The thumb presses and the fingers turn a pipette's plunger by this cap, which also has to show the blue of its volume range from above and from the side. It covers an acetal head 13.4 mm across; measured down from the head's top face, a ring-shaped groove 0.4 mm deep runs from 2.5 to 3.7 mm, a slot 1.35 mm wide crosses the head to 2.1 mm deep, the middle is hollow to 9.2 mm across, and at full press the handle's top comes within 5.9 mm. Loads are 35 N downward and 40 N mm of setting torque, the surface is wiped with 70% ethanol, the works moulds in single colours and has no paint line, and output is 50,000 a year.

Colour decides that this is a separate piece: moulded in blue PP, it shows the range from every side without paint. PP also withstands ethanol and stretches enough for a snap fit.

- **Snap:** a bead 0.33 mm high drops into the head's groove. The rim stretches by about 5% as it passes. Both flanks are ramps, the lower one gentler, so the cap pushes on easily and its bead can also be stripped off the mould's core.
- **Torque:** a snap ring alone could slip round. A blade 1.2 mm thick and 1.9 mm deep stands in the head's slot; at 5.6 mm from the axis each end carries 40/(2 × 5.6) = 3.6 N.
- **Press:** the inner shoulder rests on the head's top face, so the bead carries none of the 35 N.
- **Grip:** 16.2 mm across, with a domed top and 16 flutes. The flutes deepen upward, so they release from the cavity. The rim ends 4.6 mm below the head's top, clear of the handle.

CAD program (FreeCAD, mm):

```python
"""Button cap. Z points up from the rim at z = 0; the head's top face lies at z = HEAD_H."""

import FreeCAD as App
import Part
from FreeCAD import Vector

HEAD_D = 13.4
CAP_D = 16.2
CAP_H = 6
CAP_DOME = 1
FLUTES = 16
HEAD_H, BLADE = 4.6, (1.2, 1.9)  # the head inside the cap; thickness and depth of the cap's driving blade
BEAD = (0.9, 2.1, 0.33)  # the cap's snap bead: foot, top, depth. Both flanks are ramps, so that it strips off its core
O, Z = Vector(0, 0, 0), Vector(0, 0, 1)


def polyline(*points):
    """Polyline through (radius, height) points, in the YZ plane."""
    return Part.makePolygon([Vector(0, y, z) for y, z in points])


def tangent_arc(start, end, tangent):
    """Arc in the YZ plane that leaves start along tangent."""
    start, end, tangent = (Vector(0, y, z) for y, z in (start, end, tangent))
    chord = end - start
    # the chord to the arc's middle halves the angle between tangent and chord
    half = tangent.normalize() + chord / chord.Length
    middle = start + half * (chord.Length / half.dot(half))
    return Part.Arc(start, middle, end).toShape()


r, bore, top = CAP_D / 2, HEAD_D / 2 + 0.02, HEAD_H
outline = polyline((0, top + 0.8), (4.2, top + 0.4), (4.6, top), (bore - 0.05, top), (bore, BEAD[1]), (bore, 0), (r, 0), (r - 0.1, CAP_H - 0.8))
edges = outline.Edges + [
    tangent_arc((r - 0.1, CAP_H - 0.8), (r - 1.1, CAP_H + 0.2), (-0.02, 1)),
    tangent_arc((0, CAP_H + CAP_DOME), (r - 1.1, CAP_H + 0.2), (1, 0)),
    Part.makeLine(Vector(0, 0, CAP_H + CAP_DOME), Vector(0, 0, top + 0.8)),
]
cap = Part.Face(Part.Wire(edges)).revolve(O, Z, 360)

flute = Part.makeCone(0.8, 1.25, CAP_H, Vector(r + 0.6, 0, 1.5))
cap = cap.cut([flute.rotated(O, Z, i * 360 / FLUTES) for i in range(FLUTES)])

bead = polyline((bore, BEAD[1]), (bore - BEAD[2], BEAD[1] - BEAD[2]), (bore - BEAD[2], BEAD[0] + 0.55), (bore, BEAD[0]), (bore, BEAD[1]))
bead = Part.Face(bead).revolve(O, Z, 360)
gap = BLADE[0] + 1  # the bead is open under the blade's ends
bead = bead.cut(Part.makeBox(gap, CAP_D, CAP_H, Vector(-gap / 2, -CAP_D / 2, 0)))
cap = cap.fuse(bead.Solids)

length = 2 * bore + 0.2
blade = Part.makeBox(BLADE[0], length, BLADE[1] + 1, Vector(-BLADE[0] / 2, -length / 2, top - BLADE[1]))  # driving blade
cap = cap.fuse(blade)

result = cap
Part.show(result)
```
